A gearbox of two metal halves needs a seal in its joint against dust and splashed water (IP54) and against grease from inside; 20,000 are needed a year. Measured from the output shaft's axis, the joint's outline is 40 mm high, rounded to R20 about x=-33, and ends flat at x=22 with 3.5 mm bevels, their corners rounded to 3.5 mm. The halves stop 0.4 mm apart, with rims 2 and 2.6 mm wide, and inside them stand 6 mm screw posts at (15.9, ±13.8) and (-35.4, ±13.8) and a 2.5 mm dowel at (17.5, 7).

The gap is fixed at 0.4 mm, so thickness sets the squeeze: 0.5 mm sheet gives 20%, enough to follow the rims without heavy screw load. NBR stands up to the grease.

The outer edge follows the case. The band is 3 mm wide, which covers both rims. It cannot be wider, because the posts at the round end begin 3 mm inside the outline; as it is, they help to place the gasket by hand. There are no screw holes, since all screws stand inside the band.

A steel-rule die cuts window and outline in one stroke, so the band keeps its width all round.

The model, in CadQuery:

```python
"""Gasket."""

import math
import cadquery as cq

MODULE = 0.6
PINION_TEETH, WHEEL_TEETH, STEP_TEETH, OUTPUT_TEETH = 14, 34, 18, 44
AXLE_X = -MODULE * (STEP_TEETH + OUTPUT_TEETH) / 2
MOTOR_X = AXLE_X - MODULE * (PINION_TEETH + WHEEL_TEETH) / 2
CASE_R = 20
CASE_SIDE = 22
CASE_BEVEL = 3.5
CASE_CORNER_R = 3.5
GASKET_T = 0.5
GASKET_W = 3


def case_plate(inset=0):
    half, side, bevel = CASE_R - inset, CASE_SIDE - inset, CASE_BEVEL - inset * (2 - math.sqrt(2))
    return (
        cq.Workplane("XY")
        .moveTo(MOTOR_X, -half)
        .lineTo(side - bevel, -half)
        .lineTo(side, bevel - half)
        .lineTo(side, half - bevel)
        .lineTo(side - bevel, half)
        .lineTo(MOTOR_X, half)
        .threePointArc((MOTOR_X - half, 0), (MOTOR_X, -half))
        .close()
        .extrude(GASKET_T)
        .edges("|Z")
        .edges("not <X")
        .fillet(CASE_CORNER_R - inset)
    )


result = case_plate().cut(case_plate(GASKET_W))
```
